Fourteen of these are needed a year, seven on each seafloor lander, to tie loops of 10 mm rope to the frame so that an underwater vehicle can take hold with its claw. Each stands on the flat side of a 60 mm square upright post of aluminium 6061 with 4 mm walls, and the rope is hitched through it, so two strands pass side by side. The vehicle pulls with up to 500 N in any direction, sideways included, during a year in sea water.

A sideways pull is the hard case, because it bends the lug about its foot. I use 8 mm plate, 50 mm wide, with the hole's centre 45 mm off the post. The rope is hitched at worst round the outermost part of the rim, whose middle lies 64 mm out: 500 N × 64 mm over 50 × 8²/6 = 533 mm³ gives 60 MPa. Aluminium 6061 beside a weld still yields at about 110 MPa.

The hole is Ø26 mm, so two 10 mm strands pass with 6 mm to spare. The rim round it is 12 mm wide, and the end is a plain half circle with no corner to snag the loop.

The lug is one flat outline with a straight foot for the weld, so it is laser-cut from the post's own alloy. It is tumbled before welding, because a sharp cut edge would saw at the rope.

The part in CadQuery (millimetres):

```python
"""Rope lug."""

import cadquery as cq

LUG_HOLE, LUG_OUT, LUG_W, LUG_T = 26, 45, 50, 8

result = (
    cq.Workplane("XY")
    .moveTo(0, -LUG_W / 2)
    .threePointArc((LUG_W / 2, 0), (0, LUG_W / 2))
    .lineTo(-LUG_OUT, LUG_W / 2)
    .lineTo(-LUG_OUT, -LUG_W / 2)
    .close()
    .moveTo(0, 0)
    .circle(LUG_HOLE / 2)
    .extrude(LUG_T)
)
```
